- Job: carry one front wheel of a small indoor car on its steering knuckle, and turn with the wheel.
- Datum: the kingpin's axis, measured outward along the wheel's axis.
- Knuckle: a nylon boss from -2.9 to +2.9 mm, with a 2.2 mm bore.
- Wheel: a nylon hub that starts at +3.3 mm, with a blind hole of 1.95 mm that ends at +11.3 mm.
- Inboard, a chassis wall stands at -5.6 mm. The knuckle swings 25° each way.
- Load: the car's whole weight, 5 N, upward on one tyre at +9.5 mm.
- Speed: up to about 1,100 rpm, greased, in dry rooms.
- Needed: 20 a year.

The pin has to run freely in one nylon part and grip the other. A 2 mm shank does both: it has 0.2 mm of play in the knuckle and is 0.05 mm tight in the hub, where it is knurled.

Bending is worst at the boss's outer face: 5 N × 6.6 mm / 0.785 mm³ = 42 MPa. That is low for stainless steel 303, which also turns well and doesn't rust.

A head of 3.6 x 1 mm keeps the wheel on, since it can't pass the 2.2 mm bore. The shank is 14.3 mm long and bottoms in the hub, so its length sets the end play: 6.3 mm between head and hub, less the 5.8 mm boss, gives 0.5 mm. The tip has a 0.3 mm chamfer to find the hole.

Head and shank are turned from one bar. The slender shank is cut in one pass, while the full bar behind the tool still steadies it.

The model, in CadQuery:

```python
"""Stub pin. Origin under the head, 3 mm inboard of the kingpin's axis; z points inboard, so the shank runs outward along -z."""

import cadquery as cq

SHAFT_D, SHAFT_POINT = 2, 0.3  # the shank's diameter and its tip's chamfer
STUB_L, STUB_HEAD = 14.3, (3.6, 1)  # it bottoms in the hub

pin = (
    cq.Workplane("XY")
    .circle(STUB_HEAD[0] / 2)
    .extrude(STUB_HEAD[1])
    .faces(">Z")
    .chamfer(0.3)
    .union(
        cq.Workplane("XY")
        .circle(SHAFT_D / 2)
        .extrude(-STUB_L)
        .faces("<Z")
        .chamfer(SHAFT_POINT)
    )
)

result = pin
```
